One of these goes on each of 200 machines a year. It is the narrow skin over the rear of a cabinet's left pillar, and it carries the signal tower.

- It covers a strip 90.5 mm wide. Its outer edge runs on flush from the 1.5 mm side skin, and its inner edge lies over an upright 1.5 mm steel wall up the back and for the first 150 mm of the top. From there on the inner edge lies flush against the edge of a 2 mm steel sheet. All these joints are permanent.
- Path: from 88 mm above the floor up the rear face, round the top edge at 45 mm outside radius, then forward 530 mm from the rear face along the top at 1,370 mm, where the next skin begins.
- Signal tower: 0.5 kg, 281 mm tall, 54 mm base, on a 22 mm threaded neck with a nut. Its axis is 100 mm in from the rear face and 2.75 mm from the strip's centre line, toward the side skin.
- An M4 earth connection inside, 800 mm above the floor, on the centre line.
- Indoors, painted to match the cabinet.

Two separate strips would put a seam on the cabinet's rounded top edge. One strip of 1.5 mm DC01 can cover back and top, so I laser-cut a flat blank about 1.8 m long and roll it once, at 45 mm outside radius. The thickness equals that of the side skin and the upright wall, and is only 0.5 mm less than that of the sheet beside it on top, which suits the long edge welds.

The tower's hole is 22.4 mm, the standard cut-out for a 22 mm neck. The bend ends 45 mm in from the rear face and the tower's base begins at 73 mm, so the base stands wholly on flat sheet with 28 mm to spare.

For the earth connection I ream a 3.98 mm hole for a pressed-in M4 stud. A thread in 1.5 mm sheet would have barely two turns. The hole is made before the band is welded in, while both its faces can still be reached. Paint under the earth lug would insulate it, so I have the stud pressed in before painting, and its thread and a circle of 12 mm round it on the inside masked. The lug's ring, 8.5 mm across, then bears wholly on bare steel.

The model, in FreeCAD:

```python
"""Tower band. Heights count from the floor; the cabinet's rear face is drawn at y = -530 and its middle at y = 0, and +x points to the side skin."""

import math

import FreeCAD as App
import Part
from FreeCAD import Vector


def both(half, middle=0):
    return (middle - half, middle + half)


STUD_HOLE = {3: 2.98, 4: 3.98}
PANEL_HOLE = 22.4  # IEC 60947-5-1 cut-out for 22 mm devices
WIDTH, DEPTH, HEIGHT, SKIRT = 1285, 1060, 1370, 88
SIDE, FACE = WIDTH / 2, DEPTH / 2
MID, BAY = -40, 490
SKIN = 1.5
CORNER_R = 45
RETURN = 22
PILLAR_BAND = SIDE - RETURN + MID - BAY
PILLAR_X = MID - BAY - PILLAR_BAND / 2
HOUSING_EARTH_Z = 800
TOWER_AT = (-578, 430)


def band(span, front, t):
    """Runs up the cabinet's face at y = -front, round its top corner and on to the middle of the roof."""
    x = span[0]
    bend_y, bend_z = -front + CORNER_R, HEIGHT - CORNER_R

    def corner(radius):
        d = radius * math.sqrt(0.5)
        return Part.Arc(
            Vector(x, bend_y - radius, bend_z),
            Vector(x, bend_y - d, bend_z + d),
            Vector(x, bend_y, bend_z + radius),
        ).toShape()

    def line(a, b):
        return Part.LineSegment(Vector(x, *a), Vector(x, *b)).toShape()

    profile = Part.Wire([
        line((-front, SKIRT), (-front, bend_z)),
        corner(CORNER_R),
        line((bend_y, HEIGHT), (0, HEIGHT)),
        line((0, HEIGHT), (0, HEIGHT - t)),
        line((0, HEIGHT - t), (bend_y, HEIGHT - t)),
        corner(CORNER_R - t),
        line((-front + t, bend_z), (-front + t, SKIRT)),
        line((-front + t, SKIRT), (-front, SKIRT)),
    ])
    return Part.Face(profile).extrude(Vector(span[1] - span[0], 0, 0))


def make_tower_band():
    strip = band(both(PILLAR_BAND / 2), FACE, SKIN)
    panel_hole = Part.makeCylinder(
        PANEL_HOLE / 2, 3 * SKIN, Vector(PILLAR_X - TOWER_AT[0], -TOWER_AT[1], HEIGHT - 2 * SKIN)
    )
    # earth stud; a 12 mm circle round it is masked from paint on the inside
    earth_hole = Part.makeCylinder(
        STUD_HOLE[4] / 2, 3 * SKIN, Vector(0, -FACE - SKIN, HOUSING_EARTH_Z), Vector(0, 1, 0)
    )
    return strip.cut(panel_hole).cut(earth_hole)


result = make_tower_band()
Part.show(result)
```
